A slide-in power supply must lock itself in its bay and come free at a thumb's push. Datum: module's face y = 0, underside z = 0, centre x = 0; mm.

- Left wall: x −38 to −37.2, with a window y 11.3 to 19.7, z 29.4 to 35.8.
- On its inside: a 3 mm rivet at y 40.3 and a collar 3.2 across, 0.9 high, at y 32, both z 33.3.
- Bay wall: 1 mm thick, 0.3 outside the module; its slot starts at y 11.5.
- Front panel: notch x −34.4 to −22.2, z 37.7 to 39.2, under the lid.
- Thumb tab: pocket 5 wide, 5.2 deep, 0.62 high, opening at x −29.9, y −5.4, z 35.2. It is pushed toward +x with at most 20 N, and returns by itself.
- If someone pulls without releasing, 100 N reaches the lock.
- 100,000 a year.

Lock, spring and link to the thumb can be one piece of strip, which saves a pivot and a separate spring. The leaf lies against the wall, is held by the rear rivet and is preset 1.5° toward the wall. A slotted hole fits over the collar, which guides the leaf but lets it spring.

The catch is a ramp that rises toward the front and stands 2.3 mm out of the window. The bay's wall rides up it on the way in; then its tip hooks behind that wall like a barb. As drawn, the ramp is too weak for the 100 N pull. Its tip stands 0.4 mm beyond the bay's wall, so the wall's edge runs under the ramp and prises it outward. At the ramp's 23.6° that takes 100 / sin 23.6° = 250 N, 6.9 mm from the bend, and 250 x 6.9 / (5.6 x 0.7² / 6) = 3,800 MPa; friction of 0.2 still leaves 2,600 MPa, and hardened 420 yields near 1,400 MPa. Before the leaf is made, the ramp needs an ear along its lower edge from y 12 to 17, folded 4 mm inward within the ramp's 5.6 mm width, with its front edge cut square to the pull. The wall's edge then meets the ear end-on, and the bend sees 100 x 2.45 / 0.457 = 540 MPa. The 100 N pull is to be tested. The catch is 26 mm from the rivet's head, so the preset bends the leaf 26 x tan 1.5° = 0.7 mm there, and pressing the catch back adds 2 mm. Together they stress a plain cantilever to 1.5 x 200,000 x 0.7 x 2.7 / 26² = 840 MPa. Annealed strip would stay bent, so the leaf is 0.7 mm stainless steel 420, formed soft with 1.1 mm radii and then hardened.

A flange at the top runs forward as a 6.6 mm tongue through the notch, whose end limits the travel. Outside, the tongue cranks down to the tab's height and ends in a barbed tang that bites into the pocket.

CAD program (FreeCAD, mm):

```python
"""Latch leaf, drawn as it lies against the wall; the preset of 1.5 degrees toward the wall is not drawn."""

import math
import FreeCAD as App
import Part
from FreeCAD import Vector

W = 76
T = 0.8  # sheet
GAP = 0.1
INSIDE = W / 2 - T
RIVET_HOLE = 3.1
LEAF_T, LEAF_R, LEAF_END, LEAF_EDGES, LEAF_TAPER = 0.7, 1.1, 45, (24.5, 36.7), (20.5, 26.5)  # inside the left wall
LEAF_X, LEAF_Z, LEAF_RIVET_Y, PEG_Y = -INSIDE + LEAF_T / 2, 33.3, 40.3, 32
PEG_HOLE = 2.4
CATCH_Y, CATCH_L, CATCH_Z, CATCH_B, CATCH_X = 12.1, 7.2, 32.6, 5.6, -40
TONGUE_X, TONGUE_B, TONGUE_Z = -30.3, 6.6, 38.4
CRANK_Y = -3.9
TAB_X = -29.9
TAB_Y = -5.4
TAB_Z = 35.2
TANG_B = 5
TANG_L = 5
BARB_H = 0.24


def plate(points, depth):
    """Flat plate with straight edges."""
    return Part.Face(Part.makePolygon(points + points[:1])).extrude(depth)


def bent(*points, t=LEAF_T, r=LEAF_R):
    """Section of bent sheet along a middle line."""
    ways = [(b - a).normalize() for a, b in zip(points, points[1:])]
    normal = ways[0].cross(ways[1]).normalize()
    middle = r + t / 2

    # points of the middle line, each with its direction; three for every bend
    path = [(points[0], ways[0])]
    for p, u, v in zip(points[1:-1], ways, ways[1:]):
        half = u.getAngle(v) / 2
        reach = middle * math.tan(half)
        apex = p + (v - u).normalize() * (middle / math.cos(half) - middle)
        path += [(p - u * reach, u), (apex, (u + v).normalize()), (p + v * reach, v)]
    path.append((points[-1], ways[-1]))

    # out along one side and back along the other
    out = [p + normal.cross(way) * (t / 2) for p, way in path]
    back = [p - normal.cross(way) * (t / 2) for p, way in reversed(path)]
    edges = []
    for side, following in ((out, back), (back, out)):
        for i in range(0, len(side), 3):
            edges.append(Part.LineSegment(side[i], side[i + 1]).toShape())
            if i + 3 < len(side):
                edges.append(Part.Arc(side[i + 1], side[i + 2], side[i + 3]).toShape())
        edges.append(Part.LineSegment(side[-1], following[0]).toShape())
    return Part.Face(Part.Wire(edges))


def about(middle, width):
    return middle - width / 2, middle + width / 2


def tang():
    half = TANG_B / 2
    side = [(half - 0.6, -TANG_L), (half, 0.6 - TANG_L), (half, -3.6), (half + BARB_H, -2.2), (half, -2.2), (half, 0)]
    outline = side + [(-x, y) for x, y in reversed(side)]
    return plate([Vector(TAB_X + x, TAB_Y + y, TAB_Z - LEAF_T / 2) for x, y in outline], Vector(0, 0, LEAF_T))


(narrow, wide), (low, high), lane = LEAF_TAPER, LEAF_EDGES, about(CATCH_Z, CATCH_B)
knee, (left, right) = -INSIDE + LEAF_T + LEAF_R + 0.5, about(TONGUE_X, TONGUE_B)

outline = [(narrow, lane[0]), (wide, low), (LEAF_END, low), (LEAF_END, high), (narrow, high)]
web = plate([Vector(-INSIDE, y, z) for y, z in outline], Vector(LEAF_T, 0, 0))
corners = [e for e in web.Edges if e.BoundBox.YMin > LEAF_END - 0.01 and e.BoundBox.ZLength < 0.01]
web = web.makeFillet(1.5, corners)

rivet_hole = Part.makeCylinder(RIVET_HOLE / 2, LEAF_T, Vector(-INSIDE, LEAF_RIVET_Y, LEAF_Z), Vector(1, 0, 0))
slot_r = (PEG_HOLE + T + 3 * GAP) / 2
front, back = about(PEG_Y, 1)
bottom, top = LEAF_Z - slot_r, LEAF_Z + slot_r
a, b = Vector(-INSIDE, front, bottom), Vector(-INSIDE, back, bottom)
c, d = Vector(-INSIDE, back, top), Vector(-INSIDE, front, top)
slot = Part.Wire([
    Part.LineSegment(a, b).toShape(),
    Part.Arc(b, Vector(-INSIDE, back + slot_r, LEAF_Z), c).toShape(),
    Part.LineSegment(c, d).toShape(),
    Part.Arc(d, Vector(-INSIDE, front - slot_r, LEAF_Z), a).toShape(),
])
peg_hole = Part.Face(slot).extrude(Vector(LEAF_T, 0, 0))

# the catch is a ramp that rises toward the front; the ear that it needs to hold the pull is not drawn
catch = bent(
    Vector(LEAF_X, narrow, lane[0]),
    Vector(LEAF_X, CATCH_Y + CATCH_L, lane[0]),
    Vector(CATCH_X, CATCH_Y, lane[0]),
).extrude(Vector(0, 0, CATCH_B))

# flange that runs forward as the tongue
flange = bent(
    Vector(LEAF_X, narrow, high),
    Vector(LEAF_X, narrow, TONGUE_Z),
    Vector(knee, narrow, TONGUE_Z),
).extrude(Vector(0, wide - narrow, 0))
outline = [(knee, narrow), (left, narrow - 2), (left, 0), (right, 0), (right, narrow), (left + 1, wide), (knee, wide)]
tongue = plate([Vector(x, y, TONGUE_Z - LEAF_T / 2) for x, y in outline], Vector(0, 0, LEAF_T))
crank = bent(
    Vector(left, 0, TONGUE_Z),
    Vector(left, CRANK_Y, TONGUE_Z),
    Vector(left, CRANK_Y, TAB_Z),
    Vector(left, TAB_Y, TAB_Z),
).extrude(Vector(TONGUE_B, 0, 0))

leaf = web.cut(rivet_hole).cut(peg_hole).multiFuse([catch, flange, tongue, crank, tang()]).removeSplitter()

result = leaf
Part.show(result)
```
